Between the turning camera head and its bearing we need a hub that carries the head, so that the actuator below supplies torque only. Datum: the bearing's upper face, heights upward.

Bearing: 30 mm bore, 10 wide, with a self-locking nut M30 × 1.5, 7 thick, below it. A lip seal for a 35 mm shaft runs from 3 to 10, and the fixed housing ends at 10.5. The actuator's face is at −18; its 17 mm shaft rises to 12 with a 5 mm key standing 2 proud, 16 long with round ends. The head's underside is at 11.5, with a recess 62 mm across and 8 deep, four M5 threads on a 48 circle, and a 30 × 2.5 O-ring in its floor.

Overhang 20 N m; peak torque 18 N m. Fluid inside, sea outside. Yearly need: five.

The seal's lip needs a hard running face in sea water. Turned aluminium with hard anodising gives that in one piece and matches the quantity.

From below, the hub has an M30 × 1.5 thread, a relief groove and a 30 mm seat for the bearing. The step to the 35 mm journal rests on the bearing's upper face, and the nut clamps the inner ring against it.

On top, a flange 8 mm thick fills the head's recess with 0.06 mm of play, which centres the head. The four M5 screws go in from below. Their heads sink into 9.5 × 5.5 mm seats, clear of the journal and of the housing 1 mm beneath.

The 17 mm bore has a keyway broached right through. At peak torque the key pushes with 18 / 0.0085 = 2.1 kN on about 22 mm², or 96 MPa. The thinnest walls are in the flange: 2.2 mm outside the screws' seats and 2.5 mm under their heads. There the overhang adds at most 20 / 0.048 = 0.42 kN a screw, or 6 MPa of shear round its head. The 2.8 mm between the keyway's corners and the relief carries only the nut's clamping.

The part in build123d (millimetres):

```python
"""Pan hub. Carries the head in the pan bearing. Its hard anodised journal runs in the lip seal, and its end has a thread M30 x 1.5. z = 0 lies 47.5 below the bearing's upper face."""

from math import cos, radians, sin
from build123d import *

UP = Vector(0, 0, 1)
DOWN = Vector(0, 0, -1)
UNDER = (Align.CENTER, Align.CENTER, Align.MAX)
CLEAR = {3: 3.4, 4: 4.5, 5: 5.5, 6: 6.6, 8: 9, 10: 11}
SEAT_D, SEAT_DEPTH = 17, 10  # recess for an M8 head with its washer
M5_SEAT = (9.5, 5.5)
DIAGONALS = (45, 135, 225, 315)
LEAD = 0.8  # lead-in chamfer
CLOSE = 0.06  # play of a pilot or window that must stay centred
AXLE_SEAL = (35, 47, 7)  # DIN 3760: shaft, outside, width
COLUMN_H = 58
PAN_BEARING = (30, 55, 10)
BEARING_TOP = 47.5
HUB_FLANGE = (62, 8)
HUB_PCD = 48
PAN_RING = (47, 8)
PAN_SHAFT = (17, 30)
PAN_KEY = (5, 5, 16, 3)
PAN_CEILING = BEARING_TOP - PAN_BEARING[2]
PAN_SERVO_AT = PAN_CEILING - PAN_RING[1]


def at(point, way=UP):
    """A place on a face whose outward normal is way."""
    return Location(Plane(origin=point, z_dir=way))


def circle_of(pcd, angles, z=0, way=UP):
    """Places on a bolt circle; angles is a list, or a count of even ones."""
    angles = [360 * k / angles for k in range(angles)] if isinstance(angles, int) else angles
    return [at((pcd / 2 * cos(radians(a)), pcd / 2 * sin(radians(a)), z), way) for a in angles]


def half_section(corners):
    """The section of a turned piece, through corners (diameter, z) or (diameter, z, chamfer)."""
    plain = [Vector(c[0] / 2, 0, c[1]) for c in corners]
    points = []
    for k, (corner, p) in enumerate(zip(corners, plain)):
        neighbours = plain[k - 1], plain[(k + 1) % len(plain)]
        points += [p + (q - p).normalized() * corner[2] for q in neighbours] if len(corner) > 2 else [p]
    return Face(Wire.make_polygon(points))


def drill(spots, d, depth):
    with Locations(*spots):
        Cylinder(d / 2, depth, align=UNDER, mode=Mode.SUBTRACT)


def recess(spots, size, depth, seat=(SEAT_D, SEAT_DEPTH)):
    """A clearance hole with a counterbore (diameter, depth)."""
    drill(spots, CLEAR[size], depth)
    drill(spots, *seat)


HUB_END, HUB_TOP = PAN_SERVO_AT + 0.5, COLUMN_H + 1 + HUB_FLANGE[1]
HUB_RELIEF = (PAN_BEARING[0] - 2.2, PAN_CEILING - 1.5, PAN_CEILING + 1)  # diameter, from, to
HUB_KEYWAY_TO = PAN_SHAFT[0] / 2 + PAN_KEY[1] - PAN_KEY[3] + 0.3

seat, journal, flange, under = PAN_BEARING[0], AXLE_SEAL[0], HUB_FLANGE[0] - CLOSE, HUB_TOP - HUB_FLANGE[1]
relief, start, end = HUB_RELIEF
with BuildPart() as hub:
    revolve(half_section([(PAN_SHAFT[0], HUB_END, 0.5), (seat, HUB_END, 1), (seat, start), (relief, start), (relief, end), (seat, end), (seat, BEARING_TOP),
                          (journal, BEARING_TOP, LEAD), (journal, under), (flange, under, 0.5), (flange, HUB_TOP, 0.5), (PAN_SHAFT[0], HUB_TOP)]), Axis.Z)
    with Locations((0, 0, HUB_END)):
        Box(HUB_KEYWAY_TO, PAN_KEY[0], HUB_TOP - HUB_END, align=(Align.MIN, Align.CENTER, Align.MIN), mode=Mode.SUBTRACT)
    recess(circle_of(HUB_PCD, DIAGONALS, under, DOWN), 5, HUB_FLANGE[1], M5_SEAT)

result = hub.part
```
